- Locates a rover's battery on the floor of its body. The battery is lowered in by hand through an opening and can't be seen well on the way.
- Battery: 135 × 230 × 154 mm, 6.5 kg, edges rounded 4 mm. It stands on rubber pads 12 mm thick, which this part carries.
- The opening above is 146 × 240 mm, on the same centre.
- Floor fixings: four M4 at ±40 and ±55 mm from the centre, the 55 along the battery's length.
- A cushion presses the battery down with 170 N. A knock pushes it sideways with 190 N.
- Free floor: 100 mm to each side of the centre and 180 mm to each end.
- One a year; dry and dusty.

The battery can come down 5 mm off centre, so the tray has to guide it as well as hold it. Each of the four rims rises straight and then flares outward by 25° over a 16 mm lip. The mouth is wider than the opening above, so the lips catch the battery wherever it comes through.

Below the lips the tray is 136 × 231 mm inside, which leaves 0.5 mm on each side. The straight part ends 10 mm above the battery's underside, past its rounded edge.

It is one piece of 2 mm 5052-H32, laser cut and folded. The corners are left open, so the rims fold without welding. In a knock the short rim takes 190 N × 20 mm over 77 mm³, about 50 MPa, well within the sheet's strength.

CAD program (FreeCAD, mm):

```python
"""Battery tray."""

import math
import FreeCAD as App
import Part
from FreeCAD import Vector

CLEAR = {3: 3.4, 4: 4.5, 5: 5.5, 6: 6.6, 8: 9}  # ISO 273 medium
BATTERY = (135, 230, 154)
TRAY_T, TRAY_RIM, TRAY_PLAY, TRAY_CORNER = 2, 20, 0.5, 10
TRAY_FLARE, TRAY_LIP = 25, 16  # the lips catch the pack wherever the opening lets it down
TRAY_RUNS = [(size / 2 + TRAY_PLAY - TRAY_T, (90, TRAY_T), TRAY_RIM, (-TRAY_FLARE, TRAY_T), TRAY_LIP) for size in BATTERY[:2]]
TRAY_RIMS = [size - 2 * TRAY_CORNER for size in BATTERY[1::-1]]
TRAY_HOLES = [(x, y) for x in (-40, 40) for y in (-55, 55)]


def polar(r, angle):
    """Vector in the XZ plane, with the angle from x towards z."""
    return Vector(r * math.cos(math.radians(angle)), 0, r * math.sin(math.radians(angle)))


def bent_section(t, run):
    """Sheet of thickness t that leaves the origin along x: flats, and bends as (angle, inner radius)."""
    edges = []
    ends = []
    for lift in (0, t):
        at, heading = Vector(0, 0, lift), 0
        for leg in run:
            if isinstance(leg, tuple):
                turn, r = leg
                r = r + t - lift if turn > 0 else -r - lift
                centre = at + polar(r, heading + 90)
                to = centre + polar(r, heading + turn - 90)
                edges.append(Part.Arc(at, centre + polar(r, heading + turn / 2 - 90), to).toShape())
                heading += turn
            else:
                to = at + polar(leg, heading)
                edges.append(Part.LineSegment(at, to).toShape())
            at = to
        ends.append(at)
    edges.append(Part.LineSegment(*ends).toShape())
    edges.append(Part.LineSegment(Vector(0, 0, 0), Vector(0, 0, t)).toShape())
    return Part.Face(Part.Wire(Part.sortEdges(edges)[0]))


# One bent strip from the middle of the floor out to each side
strips = []
for angle, run, rim in zip((0, 90), TRAY_RUNS, TRAY_RIMS):
    section = bent_section(TRAY_T, run).translated(Vector(0, -rim / 2, 0))
    strip = section.extrude(Vector(0, rim, 0))
    for side in (angle, angle + 180):
        strips.append(strip.rotated(Vector(0, 0, 0), Vector(0, 0, 1), side))
tray = strips[0].multiFuse(strips[1:]).removeSplitter()

holes = [Part.makeCylinder(CLEAR[4] / 2, TRAY_T + 2, Vector(x, y, -1)) for x, y in TRAY_HOLES]
tray = tray.cut(Part.makeCompound(holes))

result = tray
Part.show(result)
```
